The front of a kiosk robot's moulded head needs a glossy black face that hides the parts behind it and frames two lit eyes. With the datum at the middle of the head's lower edge, the housing has a recess 2 mm deep, 127.5 mm to each side and 93 mm high, bounded by tangent arcs of 175.5, 54 and 480.5 mm radius from side to crown; the housing ends below at 0.6 mm up. The eye rings stand through the face, 61 mm across, at ±51 mm and 48 mm up. It carries no load but a wiping hand, must not screen the antennas in the head, and is wanted 1,200 times a year.

Gloss, black all through and no metal: cast acrylic sheet has all three as bought. A moulded face would need its own tool and would show flow lines round two large holes, so I cut this one by laser, which also leaves a polished edge.

The recess is 2 mm deep, and 2 mm sheet brings the face flush with the housing's rim, but for the 0.13 mm of the tape under it. The outline follows the recess with 0.2 mm of gap all round, so the face is 254.6 mm wide. Its lower edge is straight, 1 mm up, just inside the housing's own.

Each eye hole is 61.4 mm, again 0.2 mm clear of its ring. That leaves 40.6 mm of acrylic between the eyes, 16.3 mm under them and, at the narrowest, 11.1 mm over them, enough to handle without snapping. It is stuck down with transfer tape 0.13 mm thick, not foam tape, so there are no screw holes to start cracks or spoil the face.

The model, in build123d:

```python
"""Head face."""

import math
from build123d import *

HEAD_QUARTER = (131, 96.5, 179, 57.5, 484)
HEAD_RIM = 3.5
ACRYLIC_T, PLAY = 2, 0.2
EYE_X = 51
EYE_Y = 48
EYE_OD = 61


def sin(degrees):
    return math.sin(math.radians(degrees))


def cos(degrees):
    return math.cos(math.radians(degrees))


def pair(dx, about=(0, 0)):
    return [(about[0] - dx, about[1]), (about[0] + dx, about[1])]


EYES = pair(EYE_X, (0, EYE_Y))


def quarter(sizes, inset):
    """Three tangent arcs from the widest point to the crown, each as start, middle and end."""
    half, high, side_r, corner_r, crown_r = sizes
    side, crown = Vector(half - side_r, 0), Vector(0, high - crown_r)
    span, p, q = (crown - side).length, side_r - corner_r, crown_r - corner_r
    way, along = (crown - side) / span, (p * p - q * q + span * span) / (2 * span)
    corner = side + way * along + Vector(-way.Y, way.X) * math.sqrt(p * p - along * along)
    a, b = (math.degrees(math.atan2((corner - c).Y, (corner - c).X)) for c in (side, crown))
    return [[c + Vector(cos(k), sin(k)) * (r - inset) for k in (k0, (k0 + k1) / 2, k1)]
            for c, r, k0, k1 in ((side, side_r, 0, a), (corner, corner_r, a, b), (crown, crown_r, b, 180 - b))]


def oval(outline, inset=0, z=0):
    """Front view of the head, inset from its skin."""
    with BuildSketch(Plane.XY.offset(z)) as shape:
        with BuildLine():
            for sizes, up in zip(outline, (1, -1)):
                side, corner, crown = quarter(sizes, inset)
                for arc, hand in ((side, 1), (corner, 1), (crown, 1), (corner, -1), (side, -1)):
                    ThreePointArc(*[(hand * p.X, up * p.Y) for p in arc])
        make_face()
    return shape.sketch


HEAD_OUTLINE = (HEAD_QUARTER, HEAD_QUARTER)


def drill(places, d, depth=None):
    """Holes in the piece under construction."""
    with Locations(*places):
        Hole(d / 2, depth)


with BuildPart() as face:
    extrude(oval(HEAD_OUTLINE, HEAD_RIM + PLAY), amount=ACRYLIC_T)
    split(bisect_by=Plane((0, 1, 0), z_dir=(0, 1, 0)))
    drill(EYES, EYE_OD + 2 * PLAY)

result = face.part
```
